This part supports the outer face of a track gearbox on a mower, beside the sprocket. Take x from the machine's middle to the rear and z from the ground. The output axis is at x 432, z 175.6. Four M10 bolts sit 42 mm before and behind it and 30 mm above and below, and a 56 mm round snout passes through. The gearbox is lowered in from above. The support stands between a cross wall at x 323 and an end plate at x 528 that begins at z 150, along the edge of a shelf at z 102 that ends at x 450. The track pulls with 1,830 N at peak, 75 mm outside this face; the gearbox's inner mounting is 110 mm inside it. Peak torque is 140 N m. 600 a year, in mud.

Because the sprocket overhangs, this face carries more than the track's pull: 1,830 × 185 / 110 = 3,080 N. A flat plate loaded in its own plane does that well, so I use 5 mm S235, laser-cut and welded to wall, shelf and end plate.

The snout has to come down from above, so a closed hole would not do. A slot 57 mm wide, open at the top, gives it 0.5 mm a side. Its mouth has 5 mm corners to lead the snout in. Below the slot 45 mm of plate remains, and each side of the slot is welded to a wall of its own, so little of this force has to cross that strip. The top edge at 224 leaves 13 mm over the upper bolt holes, and 8 mm stands between these holes and the slot. The lower edge follows the shelf and then slopes up to the end plate.

The model, in build123d:

```python
"""Gearbox cheek. It stands along the rear shelf's outer edge, between bulkhead and end plate; the gearbox's snout drops into its slot."""

import math
from build123d import *

CLEAR = {3: 3.4, 4: 4.5, 5: 5.5, 6: 6.6, 8: 9, 10: 11, 12: 13.5}  # clearance holes
PLATE = 5
WELL = 318  # half the length of the engine well
CHASSIS_END = 528
REAR_SHELF_Z, REAR_SHELF_END, CHEEK_TOP = 102, 450, 224  # each gearbox is bolted between its side plate and a cheek
END_PLATE_Z = (150, 310)
TRACK_PITCH = 60
CORD = 9
TRACK_TOP = 243  # inner face of the upper run
SPROCKET_X = 432
SPROCKET_TEETH = 8
SPROCKET_ROOT = round(SPROCKET_TEETH * TRACK_PITCH / (2 * math.pi) - CORD, 1)
SPROCKET_Z = TRACK_TOP - SPROCKET_ROOT
GEARBOX_BOLTS = (84, 60)
GEARBOX_SNOUT = 56
BOX_X = WELL + PLATE  # inner wall


def outline(points, radius=0):
    """A polygon, with its corners rounded."""
    area = sum(a[0] * b[1] - a[1] * b[0] for a, b in zip(map(tuple, points), map(tuple, points[1:] + points[:1])))
    with BuildSketch() as shape:
        Polygon(*points[:: 1 if area > 0 else -1], align=None)
        if radius:
            fillet(shape.vertices(), radius)
    return shape.sketch


def grid(a, b, centre=(0, 0)):
    return [(centre[0] + i * a / 2, centre[1] + k * b / 2) for i in (-1, 1) for k in (-1, 1)]


slot = GEARBOX_SNOUT + 1
with BuildPart() as cheek:
    with BuildSketch(Plane.XZ) as shape:
        add(outline([(BOX_X, REAR_SHELF_Z), (REAR_SHELF_END, REAR_SHELF_Z), (CHASSIS_END, END_PLATE_Z[0]), (CHASSIS_END, CHEEK_TOP), (BOX_X, CHEEK_TOP)]))
        with Locations((SPROCKET_X, CHEEK_TOP)):
            SlotCenterToCenter(2 * (CHEEK_TOP - SPROCKET_Z), slot, rotation=90, mode=Mode.SUBTRACT)
        fillet(shape.vertices().group_by(Axis.Y)[-1].sort_by(Axis.X)[1:3], 5)
        with Locations(*grid(*GEARBOX_BOLTS, (SPROCKET_X, SPROCKET_Z))):
            Circle(CLEAR[10] / 2, mode=Mode.SUBTRACT)
    extrude(amount=PLATE / 2, both=True)

result = cheek.part
```
